- Carries one end of a swinging shaft under a lifting carriage. Two of these pieces face each other on each shaft.
- Datum: the underside of a 70 x 70 mm steel tube with 4 mm walls. The shaft's axis runs 40 mm below it, along the tube or across it. At the worst end it runs across, and the tube's side is 34 mm beyond the bearing's middle, away from the other hanger; the last 8 mm of that are the tube's rounded corner.
- Bearing: spherical plain bearing GE 35. Its outer ring is 55 mm across and 20 mm wide; the ball is 47 mm across and 25 mm wide. The shaft may tilt slightly from weld distortion.
- The pair must keep the shaft from moving endways, yet not pinch it.
- Load at the worst end: 1.0 kN down with 2.3 kN sideways; at the other end 1.5 kN down. The shaft swings 24 degrees, several times a minute.
- Dust and splinters.
- It must come off when a bearing is changed.
- 80 a year.

A bearing seat at a fixed distance from a flat face is a milling job. Eighty a year don't pay for a casting pattern, so each hanger is cut from a block of S355.

The block is 66 mm wide, within the tube's 70, and 50 mm long. Where the shaft runs across the tube, the block's back stands out 6 mm past the tube's side. The seat is 55 mm across and 21 mm deep, so the 20 mm ring has 1 mm of end play. Behind it the bore narrows to 49 mm: that leaves a 3 mm shoulder for the ring and clears the 47 mm ball. With the seats facing each other, the two shoulders trap the shaft without pinching it. The rounded bottom leaves 5.5 mm of wall round the seat.

Two blind M8 threads, 38 mm apart in the top face, take screws through the tube. The sideways 2.3 kN acts 40 mm below the joint and tries to tip the block. The vertical 1.0 kN hangs 15 mm in front of the screws and pries against the tube's flat, which ends 11 mm behind them. Together, the outer screw sees about 2.9 kN, or 80 MPa. Chamfers of 1 mm lead the bearing in.

The part in build123d (millimetres):

```python
"""Hanger. The origin is on the shaft's axis, in the back face; z runs along the shaft to the seat's mouth, and y up to the tube's underside at 40."""

from collections import namedtuple
from math import cos, pi, radians, sin
from build123d import *

RIGHT = (1, 0, 0)
REAR = (0, 1, 0)
FRONT = (0, -1, 0)
UP = (0, 0, 1)
DOWN = (0, 0, -1)
SIDES = (-1, 1)
STANDING = (Align.CENTER, Align.CENTER, Align.MIN)
Tube = namedtuple("Tube", "w h wall")  # EN 10219 hollow section with a corner radius of twice the wall, or a channel or angle
Bore = namedtuple("Bore", "kind d at along depth")  # drill, tap or blind (tapped)
Chain = namedtuple("Chain", "pitch roller height width tooth rows teeth tip_d")
PITCH = {3: 0.5, 4: 0.7, 6: 1, 8: 1.25, 10: 1.5, 12: 1.75, 14: 2, 16: 2, 20: 2.5, 25: 1.5}  # M25 x 1.5 is the conduit thread of EN 60423
CLEAR = {3: 3.4, 4: 4.5, 5: 5.5, 6: 6.6, 8: 9, 10: 11, 12: 13.5, 16: 17.5}
VENT_D = 6
TOWER_W = 1760
REAR_Y = 820
POST = Tube(80, 80, 3)
REAR_POST = Tube(80, 100, 4)
RAIL = Tube(60, 60, 3)
FLAT_T = 8
MID_BEAM_Z = 2375
MID_RAIL_Z = 2600
STUD_DY = 72
FLOOR_T = 20
FLOOR_HOLE_D = 14
FLOOR_HOLE_AT = (42, 95)
POST_X = (TOWER_W - POST.w) / 2
INNER_X = TOWER_W / 2 - POST.w
INNER_REAR = REAR_Y - REAR_POST.h
FLAT_Z = MID_RAIL_Z - RAIL.h / 2
GUIDE = Tube(65, 30, 6)
GUIDE_LUG_T = 12
STOP_T = 20
BUFFER_X = 753
GUIDE_Y = INNER_REAR + GUIDE.w / 2
HOIST_CHAIN = Chain(25.4, 15.88, 21, 36, 16, (0,), 18, 157)  # ISO 606 16B-1
HOIST_R = HOIST_CHAIN.pitch / 2 / sin(pi / HOIST_CHAIN.teeth)
HOIST_X, HOIST_Y, HOIST_Z = -HOIST_R, 782.5, 3720
SHEET_T = 2
GUARD_Y = 744
TOP_GUARD_SCREW = (112, 70)
TENSION_T = 12
IDLER_W = 24
TENSION_Y = REAR_Y - TENSION_T
AXLE_COLLAR_L = TENSION_Y - HOIST_Y - IDLER_W / 2
AXLE_SLEEVE_L = HOIST_Y - IDLER_W / 2 - GUARD_Y - SHEET_T
AXLE_L = AXLE_COLLAR_L + IDLER_W + AXLE_SLEEVE_L - 1
BEAM = Tube(70, 70, 4)
LOWER_Z = 1540
ARM_X = 625
SIDE_X = 741
SIDE_T = 12
ROLLER_Z = (1370, 2130)
ROLLER_SCREWS = [(a * 15, b * 20) for a in SIDES for b in SIDES]  # unscrewed, a roller slides along the guide past the side plate and lifts out
ROLLER_LEAN = 0.25  # the overhung load puts the lower rollers on the guides' rear flanges and the upper on the front ones
ROLLERS = [(GUIDE_Y - k * ROLLER_LEAN, z) for k, z in zip(SIDES, ROLLER_Z)]
LUG_T = 20
ANCHOR_DX = 30
ANCHOR_DZ = 35
ANCHOR_H = 40
ANCHOR_PIN_D = 8.4
ANCHOR_SCREWS = [(a * ANCHOR_DX, b * ANCHOR_DZ) for a in SIDES for b in SIDES]
BEAM_UNDER = LOWER_Z - BEAM.h / 2
SHAFT_D, SHAFT_WALL, SHAFT_Z = 48.3, 4, 1465  # EN 10220 tube
BUSH_D = 55
BUSH_L = 20
BALL_L = 25
JOURNAL_IN = 12
COLLAR_L = 22
HANGER_W, HANGER_L, HANGER_Y, HANGER_DX = 66, 50, (-490, 716), 19
HANGER_BORE = 49
HOOK_LEAN = 15
LEVER_L = 220
LEVER_T = 20
END_PLAY = 1
CYLINDER_OUT = 460
HANGER_RISE = BEAM_UNDER - SHAFT_Z
SEAT_DEPTH, BALL_OUT = BUSH_L + END_PLAY, (BALL_L - BUSH_L) / 2
COLLAR_Y = [y - k * (HANGER_L / 2 + BALL_OUT) for k, y in zip(SIDES, HANGER_Y)]
SHAFT_FRONT, SHAFT_REAR = COLLAR_Y[0] + COLLAR_L, COLLAR_Y[1] - COLLAR_L
SHAFT_L = SHAFT_REAR - SHAFT_FRONT
LEAN_SIN, LEAN_COS = sin(radians(HOOK_LEAN)), cos(radians(HOOK_LEAN))
PIN_X, PIN_Z = ARM_X - LEVER_L * LEAN_SIN, SHAFT_Z + LEVER_L * LEAN_COS
PIVOT_X = PIN_X - CYLINDER_OUT
SENSOR_RAIL_X = 120
SENSOR_RAIL_SCREW_Y = 860
TOP_SENSOR_Z = 3650
TOP_SENSOR_DZ = 20
TOP_SENSOR_REACH = 64
SENSOR_ROD_D = 14
SENSOR_PAD_T = 15
SWITCH_GAP = 12
SWITCH_DX = 15
TOP_SENSOR_X = -SIDE_X - SIDE_T - SWITCH_GAP - TOP_SENSOR_REACH  # it faces the outside of the left side plate
TROUGH = Tube(35, 35, 2)
TROUGH_X = 714
TROUGH_Z = 2240
TROUGH_SCREW_Z = (MID_BEAM_Z, 3585)
CONDUIT_D = 28
TROUGH_CORNER = CONDUIT_D / 2 + TROUGH.wall
LEG_PLATE_T = 20
WHEEL_BOLT_HOLE = 10.5
DRIVE_Z = 775
SNUB_DX = 102
SNUB_Z = 850
APRON_T = 15
BEARING_BOLTS = 117
STOP_SENSOR_TILT = 45
STOP_SENSOR_DX = 12.7
STOP_SENSOR_OUT = 31
STOP_BRACKET_T = 3


def at(x=0, y=0, z=0, up=UP, across=None):
    """A place whose z points along up and whose x points along across."""
    return Plane((x, y, z), across or (REAR if abs(up[0]) == 1 else RIGHT), up).location


def drill(bores):
    """Cuts holes in the piece that is being built."""
    for kind, d, start, along, depth in bores:
        with Locations(at(*start, along)):
            Cylinder(d / 2, depth, align=STANDING, mode=Mode.SUBTRACT)
            if kind == "blind":
                Cylinder((d - PITCH[d]) / 2, depth + 3 * PITCH[d], align=STANDING, mode=Mode.SUBTRACT)


def plate_bores(kind, d, thickness, points):
    return [Bore(kind, d, (x, y, thickness), DOWN, thickness) for x, y in points]


BORES = {
    "floor_plate": plate_bores("tap", 16, FLOOR_T, [(0, k * STUD_DY) for k in SIDES]) + plate_bores("drill", FLOOR_HOLE_D, FLOOR_T, [(k * FLOOR_HOLE_AT[0], k * FLOOR_HOLE_AT[1]) for k in SIDES]),
    "sensor_pad": plate_bores("tap", SENSOR_ROD_D, SENSOR_PAD_T, [(0, 0)]),
    "sensor_flat": plate_bores("tap", 4, FLAT_T, [(TOP_SENSOR_X + POST_X, TOP_SENSOR_Z + k * TOP_SENSOR_DZ - FLAT_Z) for k in SIDES]),
    "hoist_plate": plate_bores("tap", 6, FLAT_T, [(HOIST_X + k * TOP_GUARD_SCREW[0], TOP_GUARD_SCREW[1]) for k in SIDES] + [(TROUGH_X, TROUGH_SCREW_Z[1] - HOIST_Z)]),
    "hoist_flange": plate_bores("tap", 6, FLAT_T, [(SENSOR_RAIL_X, SENSOR_RAIL_SCREW_Y - REAR_Y - FLAT_T)]),
    "stop_plate": plate_bores("tap", 10, STOP_T, [(BUFFER_X - INNER_X, 0)]),
    "switch_bracket": plate_bores("tap", 4, FLAT_T, [(k * SWITCH_DX, 0) for k in SIDES]),
    "post_boss": [Bore("blind", 12, (0, 0, 0), UP, 24)],
    "stand_off": [Bore("blind", 4, (0, 0, 0), UP, 10)],
    "guide_lug": plate_bores("drill", CLEAR[12], GUIDE_LUG_T, [(0, 0)]),
    "spring_bracket": [Bore("tap", 8, (0, 0, 0), UP, FLAT_T)],
    "sensor_rail": [],
    "idler_axle": [Bore("blind", 10, (0, 0, AXLE_L), DOWN, 25)],
    "side_plate": plate_bores("drill", CLEAR[8], SIDE_T, [(y + dy - GUIDE_Y, z + dz - LOWER_Z) for y, z in ROLLERS for dy, dz in ROLLER_SCREWS]),
    "lug_plate": (plate_bores("tap", 16, LUG_T, [(s * PIVOT_X, PIN_Z - LOWER_Z) for s in SIDES])
                  + plate_bores("tap", 12, LUG_T, ANCHOR_SCREWS)),
    "chain_anchor": plate_bores("drill", CLEAR[12], ANCHOR_H, ANCHOR_SCREWS) + plate_bores("drill", ANCHOR_PIN_D, ANCHOR_H, [(0, k * 1.5 * HOIST_CHAIN.pitch) for k in SIDES]),
    "conduit_bracket": plate_bores("tap", 25, FLAT_T, [(0, 0)]),
    "cable_trough": [Bore("drill", CLEAR[6], (TROUGH_CORNER, 0, z - TROUGH_Z), REAR, TROUGH.wall) for z in TROUGH_SCREW_Z],
    "conduit_foot": plate_bores("tap", 25, FLAT_T, [(0, 0)]),
    "hanger": [Bore("blind", 8, (k * HANGER_DX, HANGER_RISE, HANGER_L / 2), FRONT, 14) for k in SIDES],
    "hook_shaft": [Bore("drill", VENT_D, (0, -SHAFT_D / 2, z), REAR, SHAFT_WALL + 1) for z in (JOURNAL_IN + VENT_D, SHAFT_L - JOURNAL_IN - VENT_D)],  # drains for plating
    "rear_journal": [Bore("blind", 10, (0, 0, 0), UP, 23)],
    "lever": plate_bores("tap", 16, LEVER_T, [(LEVER_L, 0)]),
    "leg_plate": plate_bores("tap", 20, LEG_PLATE_T, [(0, 0)]),
    "torque_tab": [Bore("blind", 10, (0, 0, 0), UP, 20)],
    "jack_lug": plate_bores("tap", 8, FLAT_T, [(0, 0)]),
    "stop_bracket": [Bore("tap", 3, (-STOP_BRACKET_T / 2, k * STOP_SENSOR_DX * cos(radians(STOP_SENSOR_TILT)), STOP_SENSOR_OUT + k * STOP_SENSOR_DX * sin(radians(STOP_SENSOR_TILT))),
                          RIGHT, STOP_BRACKET_T) for k in SIDES],
    "apron": plate_bores("tap", 14, APRON_T, [(k * BEARING_BOLTS / 2, 0) for k in SIDES]) + plate_bores("drill", WHEEL_BOLT_HOLE, APRON_T, [(-SNUB_DX, SNUB_Z - DRIVE_Z)]),
}
LEAD_IN = 1

with BuildPart() as hanger:
    with BuildSketch():
        Circle(HANGER_W / 2)
        Rectangle(HANGER_W, HANGER_RISE, align=(Align.CENTER, Align.MIN))
    extrude(amount=HANGER_L)
    with Locations((0, 0, HANGER_L)):
        CounterBoreHole(HANGER_BORE / 2, BUSH_D / 2, SEAT_DEPTH)
    mouths = [edge for edge in hanger.edges().filter_by(GeomType.CIRCLE) if edge.is_closed and round(edge.center().Z) in (0, HANGER_L)]
    chamfer(mouths, LEAD_IN)
    drill(BORES["hanger"])

result = hanger.part
```
